An upright air receiver on a lifting arm, a steel tube of 140 x 4 mm at 6 bar, needs its lower end closed, drained through a G1/4 valve at the lowest point, and held to a side plate 78 mm from the tube's axis. The plate is 8 mm thick and has two 9 mm holes for M8 screws, 30 mm to each side of the axis and 7.5 mm below the tube's end; the screws come from the plate's far side. The full receiver weighs about 12 kg and hangs by both ends, and we build 40 a year.

One plate can both close the tube and hold it, which saves a bracket. It is laser-cut from 15 mm S235, which welds air-tight to the tube.

Pressure doesn't set the thickness. On a radius of 66 mm, 6 bar bends a freely supported 15 mm disc with only 1.24 x 0.6 x 66² / 15² = 14 MPa. The drain hole in its middle about doubles that, to 29 MPa, still far below the 235 MPa at which S235 yields. The screws do: they enter the edge, and an M8 thread in 15 mm leaves 3.5 mm of steel on each side. The threads are 14 mm deep, enough for screws that reach 12 mm past the side plate.

The round part has a radius of 75 mm, so it stands 5 mm out from the tube as a ledge for the weld. From there straight flanks run to a foot 90 mm wide, flat against the side plate. The drain is a G1/4 thread through the centre. All threads are cut after welding, so heat and spatter can't spoil them.

CAD program (build123d, mm):

```python
"""Receiver bottom."""

import math
from build123d import *

PITCH = {4: 0.7, 5: 0.8, 6: 1, 8: 1.25, 10: 1.5, 12: 1.75, 16: 2}
TAP_DRILL = {4: 3.3, 5: 4.2, 6: 5, 8: 6.8, 10: 8.5, 12: 10.2, 16: 14}
G14 = (13.2, 1.337)
TANK_D = 140
TANK_GAP = 8
TANK_END_T, TANK_END_RIM, TANK_FOOT_W, TANK_SCREW_PITCH = 15, 5, 90, 60


def sin(angle):
    return math.sin(math.radians(angle))


def cos(angle):
    return math.cos(math.radians(angle))


def polar(radius, angle):
    return radius * cos(angle), radius * sin(angle)


def facing(origin, way):
    """A place whose z axis points the given way."""
    return Location(Plane(origin, z_dir=way))


def lug(radius, length, root):
    """An eye at the origin whose flanks run on to a straight root, length away on +x."""
    lean = math.degrees(math.atan2(root / 2, length) + math.acos(radius / math.hypot(length, root / 2)))
    x, y = polar(radius, lean)
    with BuildSketch() as sketch:
        with BuildLine():
            ThreePointArc((x, y), (-radius, 0), (x, -y))
            Polyline((x, -y), (length, -root / 2), (length, root / 2), (x, y))
        make_face()
    return sketch.sketch


class TappedHole(BasePartObject):
    """A blind metric thread, with its tapping hole three pitches deeper."""

    def __init__(self, size, depth):
        hole = Solid.make_cylinder(size / 2, depth, Plane.YX) + Solid.make_cylinder(TAP_DRILL[size] / 2, depth + 3 * PITCH[size], Plane.YX)
        super().__init__(Part(hole.solids()), mode=Mode.SUBTRACT)


def make_receiver_top():
    """Closes the shell, and reaches across to the side plate with a straight foot."""
    reach = TANK_D / 2 + TANK_GAP
    with BuildPart() as part:
        extrude(lug(TANK_D / 2 + TANK_END_RIM, reach, TANK_FOOT_W), TANK_END_T)
        with Locations(*[facing((reach, k * TANK_SCREW_PITCH / 2, TANK_END_T / 2), (1, 0, 0)) for k in (-1, 1)]):
            TappedHole(8, 14)
    return part.part


with BuildPart() as part:
    add(make_receiver_top())
    Hole(G14[0] / 2)  # G1/4 drain

result = part.part
```
